- Deck of a small motorized toy tank; everything else is attached to it. 20,000 a year, cheap.
- Datum: centre of the deck, x across, y rearward.
- Two side rails lie flat on it at x = ±35.5 to ±46.5; M2 screws at x = ±42.5, on a 5 mm pitch.
- Motor carrier: 2.0 mm pegs at x = −12.5 and 17.5, M2 screws at x = −2.5 and 7.5, all at y = −32.5.
- Gun holder: M2 screws at x = ±22.5, y = 2.5.
- A battery pack is taped to the rails' side, on 30 x 65 mm centred at y = 4.1. A driver must reach its 4.2 mm screw head at x = 7, y = −22.5.
- Schools add their own parts: M2 screws, 5 mm pitch.
- Room: y from −42 to 54, 110 wide; but from x = −17.3 to 22.3 it starts at y = −37.7, behind a lip of the motor carrier.
- Loads: a thumb on the motor presses the front edge with 36 N; a drop pulls the pack with 40 N.

Every fixing point falls on a 5 mm grid, and schools want that grid free for their own parts. So the deck is a flat plate, 100 x 75 x 2.5 mm, perforated all over instead of drilled for each neighbour. A second grid sits between the holes of the first and doubles the choice of places.

Holes are 2.1 mm: an M2 screw passes, and a 2.0 mm peg has only 0.05 mm of play to each side. Between neighbouring holes 3.54 − 2.1 = 1.4 mm of plastic remains.

The battery screw gets a 5.5 mm hole, and grid holes that would crowd it are left out. Two 10 x 5 mm windows lie near the front.

More than 500 holes rule out drilling at this price. Moulded in ABS, they cost only pins, all standing in one mould half so that the pitch stays true. The plate's bending under the 36 N at its front edge has to be tested, as the holes weaken it.

CAD program (CadQuery, mm):

```python
"""Base. Two 5 mm grids of holes, the one between the other, two windows at the front, and a way in to the battery holder's screw."""

import math

import cadquery as cq

GRID = 5
PLAY = 0.1
BASE_W, BASE_L, BASE_T, BASE_R = 100, 75, 2.5, 1.5
BASE_Y = 12.5 * GRID
BASE_HOLE_D = 2.1
WINDOW_W, WINDOW_L, WINDOW_X, WINDOW_Y = 10, 5, 27.5, -28
ACCESS_D = 5.5  # for the battery holder's screw
BOX_Y = 66.6
BOSS_X = 7
BOSS_Y = -26.6

columns, rows = BASE_W // GRID, BASE_L // GRID
windows = [(side * WINDOW_X, WINDOW_Y) for side in (-1, 1)]
access = (BOSS_X, BOX_Y + BOSS_Y - BASE_Y)
grid = [
    (GRID * (i - (nx - 1) / 2), GRID * (j - (ny - 1) / 2))
    for nx, ny in ((columns, rows - 1), (columns - 1, rows))
    for i in range(nx)
    for j in range(ny)
]
margin = BASE_HOLE_D - PLAY * 2
holes = [at for at in grid if math.dist(at, access) > ACCESS_D / 2 + BASE_T
         and all(abs(at[0] - x) > WINDOW_W / 2 + margin or abs(at[1] - y) > WINDOW_L / 2 + margin for x, y in windows)]

window_cutters = (
    cq.Workplane("XY")
    .pushPoints(windows)
    .rect(WINDOW_W, WINDOW_L)
    .extrude(BASE_T)
    .edges("|Z")
    .fillet(BASE_R / 3)
)
plate = (
    cq.Workplane("XY")
    .rect(BASE_W, BASE_L)
    .extrude(BASE_T)
    .edges("|Z")
    .fillet(BASE_R)
    .cut(window_cutters)
)
base = (
    plate.faces(">Z")
    .workplane(origin=(0, 0, BASE_T))
    .pushPoints([access])
    .hole(ACCESS_D)
    .faces(">Z")
    .workplane(origin=(0, 0, BASE_T))
    .pushPoints(holes)
    .hole(BASE_HOLE_D)
)

result = base
```
